Mount for the servo that works a drone's parcel latch. It also has to stop the servo's horn in the shut position, so that the latch stays shut without power.

Origin: servo axis, at the underside of its ears. y runs along the output, z up, x away from the chute's wall; mm.
- Wall face at x −14.5, with M3 studs at y 4, z 24.65 and −44.85, standing out 8.5.
- Servo case: x ±10, z −30.3 to 10.1, reaching back to y −26.7. Ear holes, 4.4 mm wide, for 2.9 tapping screws: x ±5, z 14.65 and −34.85.
- Horn: y 12 to 17.5, 8 wide. Shut, its pin is at x 1.6, z −16.9, which is 1.2 mm past dead centre, and it pushes toward the wall with about 14 N.
- A link moves beyond y 17.5.

Servo torque peaks at 3.2 N m. Outdoors. 100 a year.

Three jobs meet here: wall, servo and stop. One printed PA12 piece does them all and fixes the stop's place relative to the servo's axis, but for the play in the ear holes. Even with the servo 0.5 mm nearer the wall, where its case meets the base, the shut horn lies 0.9 mm past dead centre, so nothing needs adjusting.

A 4 mm base lies on the wall, held by the two studs through 3.4 mm holes. Two posts, 18 mm deep and 8.6 mm high, stand out from it to the ears. At peak torque the screws, 49.5 mm apart, load the posts lengthwise with 3.2 / 0.0495 = 65 N, which over a post's section is under 1 MPa. The horn's pin, 17 mm from the axis, also thrusts the servo across the posts with 3.2 / 0.017 = 188 N. If one post takes it all, 10.5 mm from the base, that bends it with 188 × 10.5 / (18 × 8.6² / 6) = 9 MPa; printed PA12 bears about 45. The screws' 2.3 mm pilot holes go 9.5 mm deep. Between the posts the case has about 0.9 mm of play.

The stop is a small block, 6 mm high, that meets the horn's side near its pin with 0.1 mm to spare. There the 14 N have the longest arm, and they run straight into the base. But a servo that stalls against the stop presses with 3.2 / 0.0169 = 189 N. The horn leans, so it bears on the block's upper edge. A block 3 mm high would see 4 × 189 / (5.5 × 3) = 46 MPa there, about all that printed PA12 bears; at 6 mm it sees 4 × 189 / (5.5 × 6) = 23 MPa. The whole bracket ends at y 17, half a millimetre short of the link.

The part in CadQuery (millimetres):

```python
"""Servo bracket. On the chute's wall: two posts for the servo's ears, and a stop for its horn.

The axes point as in the brief, but the brief's origin lies at (179, 99.5, 158) here.
"""

import math
import cadquery as cq


def sin(degrees):
    return math.sin(math.radians(degrees))


def cos(degrees):
    return math.cos(math.radians(degrees))


CLEAR = {3: 3.4, 4: 4.5}
PILOT = 2.3  # for 2.9 tapping screws in nylon
WALL_X = 163
WALL_T = 1.5
WALL_OUT = WALL_X + WALL_T
HINGE_X = 174
HINGE_Z = 105
LUG_PIN = (16, -11)
PIN_L = 6
HORN = 17
HORN_W = 8
HORN_T = 5.5
LINK_Y = 120  # the middle of the link
LINK_FACE = LINK_Y - PIN_L / 2
LATCH_LINK, HORN_SHUT, LATCH_SERVO_X = 48, 5.5, 179
LUG_AT = (HINGE_X + LUG_PIN[0], HINGE_Z + LUG_PIN[1])
HORN_AT = (LATCH_SERVO_X + HORN * sin(HORN_SHUT), LUG_AT[1] + math.sqrt(LATCH_LINK ** 2 - (LUG_AT[0] - LATCH_SERVO_X - HORN * sin(HORN_SHUT)) ** 2))
LATCH_SERVO_Z = HORN_AT[1] + HORN * cos(HORN_SHUT)
SERVO = (40.4, 20, 36.7)
SERVO_AXIS = 10.1
HORN_TOP = 17.5
SERVO_MID = SERVO_AXIS - SERVO[0] / 2
SERVO_HOLES = [(SERVO_MID + x, y) for x in (-24.75, 24.75) for y in (-5, 5)]
EARS_Y = LINK_FACE - HORN_TOP
POST, BRACKET_T, BRACKET_STUD = (18, 9), 4, (4, 10)  # the latch servo's bracket; its studs stand so far from the ears' face and the posts
POST_Z = [LATCH_SERVO_Z + x for x, _ in SERVO_HOLES[::-2]]
BRACKET_STUDS = [(EARS_Y + BRACKET_STUD[0], z + way * BRACKET_STUD[1]) for z, way in zip(POST_Z, (1, -1))]

(deep, high), (upper, lower) = POST, POST_Z
corner = (False, False, True)

plate = cq.Workplane("XY", origin=(WALL_OUT, EARS_Y - deep, (upper + lower) / 2)).box(
    BRACKET_T, LINK_FACE - 0.5 - EARS_Y + deep, upper - lower + high + 2 * BRACKET_STUD[1], centered=corner
)
posts = (
    cq.Workplane("XY", origin=(WALL_OUT, EARS_Y - deep, 0))
    .pushPoints([(0, 0, z) for z in (upper + 0.2, lower - 0.2)])
    .box(LATCH_SERVO_X + SERVO[1] / 2 - WALL_OUT, deep, high - 0.4, centered=corner)
)
# the stop: the horn bears on its upper edge, level with the pin
stop = cq.Workplane("XY", origin=(WALL_OUT, LINK_FACE - 0.5 - HORN_T, HORN_AT[1] - 3)).box(
    HORN_AT[0] - HORN_W / 2 - 0.1 - WALL_OUT, HORN_T, 6, centered=corner
)

bracket = (
    plate.union(posts)
    .union(stop)
    .copyWorkplane(cq.Workplane("XZ", origin=(0, EARS_Y, 0)))
    .pushPoints([(LATCH_SERVO_X + x, LATCH_SERVO_Z + z) for z, x in SERVO_HOLES])
    .circle(PILOT / 2)
    .cutBlind(9.5)
    .copyWorkplane(cq.Workplane("YZ", origin=(WALL_OUT, 0, 0)))
    .pushPoints(BRACKET_STUDS)
    .circle(CLEAR[3] / 2)
    .cutBlind(BRACKET_T)
)

result = bracket
```
